The long edges of a football pitch need a rail that returns the 35 mm ball and keeps the pitch board down, since the board lies dry on its bearers. Heights count from the board's top. The rail stands against the side wall, between goal walls 1,224 mm apart, in a rebate 4 mm deep along the board's edge. A sloped bank starts 12.5 mm from the side wall, 2.2 mm high there and covered by a 1 mm sheet; toward the corners the ground climbs to 14 mm. Rod anchors on the wall reach down to 59 mm. The cabinet is already glued up when the rail goes in, and 4,000 are made yearly.

Because the cabinet is closed by then, the strip must drop in from above. It is a plain beech section 12 mm thick and 1,223 mm long, which leaves 0.5 mm at each end and beside the bank. Glued to the side wall and to the floor of the rebate, it holds the board down along its whole length.

Along the bank, the ball's centre is at most 2.2 + 1 + 17.5 = 20.7 mm high. The upright face goes up to 23 mm, so the ball strikes it squarely. Above that the strip slopes back to a 4 mm flat at 33 mm, 26 mm below the anchors. In about the last 160 mm before each corner the ground lifts the ball's centre above the upright face, and the ball strikes the edge where the slope begins, so rebounds are less true there.

Sawing gives the whole profile, without drilling. Varnish goes on with the glue faces masked.

The part in OpenSCAD (millimetres):

```openscad
// Edge strip. Laid into the pitch's rebate from above, once the cabinet has set.

$fn = 96;

GOAL_X = 612;
GAP = 0.5;
STRIP_T = 12;
STRIP_H = 33;
STRIP_FACE = 23;
STRIP_TOP = 4;
FIELD_X = GOAL_X - GAP;
WEDGE_SUNK = 4;
STRIP_SECTION = [
    [0, -WEDGE_SUNK],
    [STRIP_T, -WEDGE_SUNK],
    [STRIP_T, STRIP_FACE],
    [STRIP_TOP, STRIP_H],
    [0, STRIP_H]
];

module strip() {
    rotate([90, 0, 90])
        linear_extrude(height = 2 * FIELD_X, center = true)
            polygon(STRIP_SECTION);
}

strip();
```
